Design the arm that turns a steering gearbox's output into push and pull on two tie rods. Datum: the gearbox shaft's axis and its shoulder, shaft pointing down.

The shaft is 14 mm in diameter and 19.5 mm long below the shoulder. Its 5 mm key is 19 mm long, stands 2 mm proud and points straight back at mid-swing, and its end has an M5 thread for a screw and a 28 mm washer. It turns 25° each way, with 55 N m at peak.

Each rod measures 170 mm between ball centres and runs straight across to a joint 76 mm behind the shaft and 184 mm to its side. The rod ends are 24 mm across, take M8 screws from above, and sit on 1.6 mm washers level with the shoulder.

The arm passes through a 92 mm wide opening in a web 23 to 28 mm behind the shaft, and may reach 26 mm below the shoulder. Wet, dirty surroundings. We build 50 a year.

Rods 170 mm long with far joints at 184 mm put the two near pins 14 mm each side of the centreline, 76 mm back. That leaves 4 mm between the 24 mm rod ends.

The arm is 20 mm thick. It has to stand just past the 19.5 mm shaft, so that the end washer clamps the arm and not the shaft. Rolled 20 mm plate can come about 0.6 mm thin, which would use up that 0.5 mm, so measure the plate and use none under 19.7 mm. The key wants the length too: 55 N m at 7 mm radius is 7.9 kN, and on 2 x 19 mm that is about 207 MPa. A 10 mm arm would see about 390 MPa, above S355's yield.

The outline is laser-cut from plate, about 36 mm wide at the shaft and 53 at the pins, and clears the web's opening at full swing. Bore, keyway and two M8 threads are machined afterwards, since a laser edge is too rough for a keyed fit. Zinc plating keeps rust off.

The part in build123d (millimetres):

```python
"""Drop arm. x points back to the pins; z = 0 is the underside, and the shaft's shoulder bears on the top, z = 20."""

import math
from build123d import *

ARM_L = 76
DROP_SPREAD = 14
DROP_T = 20
STEER_SHAFT = 14
Z = Vector(0, 0, 1)
ADD, CUT = Mode.ADD, Mode.SUBTRACT
ON_BASE = (Align.CENTER, Align.CENTER, Align.MIN)
SIDES = (-1, 1)


def outline(points, radius=0):
    """A flat face through the points; a third number, or else radius, rounds that corner."""
    corners, edges, joints = [Vector(*p[:2]) for p in points], [], []
    for k, p in enumerate(points):
        r, b = p[2] if len(p) > 2 else radius, corners[k]
        u, v = (corners[k - 1] - b).normalized(), (corners[(k + 1) % len(points)] - b).normalized()
        half = math.acos(max(-1, min(1, u.dot(v)))) / 2
        back = r / math.tan(half)
        joints.append((b + u * back, b + (u + v).normalized() * (r / math.sin(half) - r) if back > 1e-6 else None, b + v * back))
    for (a, middle, b), following in zip(joints, joints[1:] + joints[:1]):
        if middle is not None:
            edges.append(Edge.make_three_point_arc(a, middle, b))
        if (following[0] - b).length > 1e-6:
            edges.append(Edge.make_line(b, following[0]))
    face = Face(Wire(edges))
    return face if face.normal_at().Z > 0 else -face


def rectangle(x0, x1, y0, y1, radius=0):
    return outline([(x0, y0), (x1, y0), (x1, y1), (x0, y1)], radius)


def both_sides(half):
    """A half outline and its image across the first axis."""
    return [*half, *[(p[0], -p[1], *p[2:]) for p in reversed(half) if p[1]]]


def prism(plane, face, amount, mode=ADD):
    extrude(plane * face, amount=amount, dir=plane.z_dir, mode=mode)


def rods(points, way, d, length, mode=ADD):
    with Locations(*[Plane(p, z_dir=way) for p in points]):
        Cylinder(d / 2, length, align=ON_BASE, mode=mode)


def drill(points, way, d, depth):
    rods(points, way, d, depth, CUT)


def block(x, y, z, radius=0, mode=ADD):
    prism(Plane.XY.offset(z[0]), rectangle(*x, *y, radius), z[1] - z[0], mode)


def about(size, middle=0):
    return middle - size / 2, middle + size / 2


def at_z(points, z):
    return [(x, y, z) for x, y in points]


def pairs(xs, y):
    return [(x, s * y) for x in xs for s in SIDES]


def key_depth(width):
    return width / 2 + 0.5


def keyway_top(width, bore):
    return bore / 2 + width - key_depth(width) + 0.3


def keyway(width, bore, z):
    block((0, keyway_top(width, bore)), about(width), z, mode=CUT)


with BuildPart() as p:
    prism(Plane.XY, outline(both_sides([(-18, 16, 15), (ARM_L + 13, DROP_SPREAD + 14, 12)])), DROP_T)
    drill([(0, 0, 0)], Z, STEER_SHAFT, DROP_T)
    keyway(5, STEER_SHAFT, (0, DROP_T))
    drill(at_z(pairs([ARM_L], DROP_SPREAD), 0), Z, 8, DROP_T)

result = p.part
```
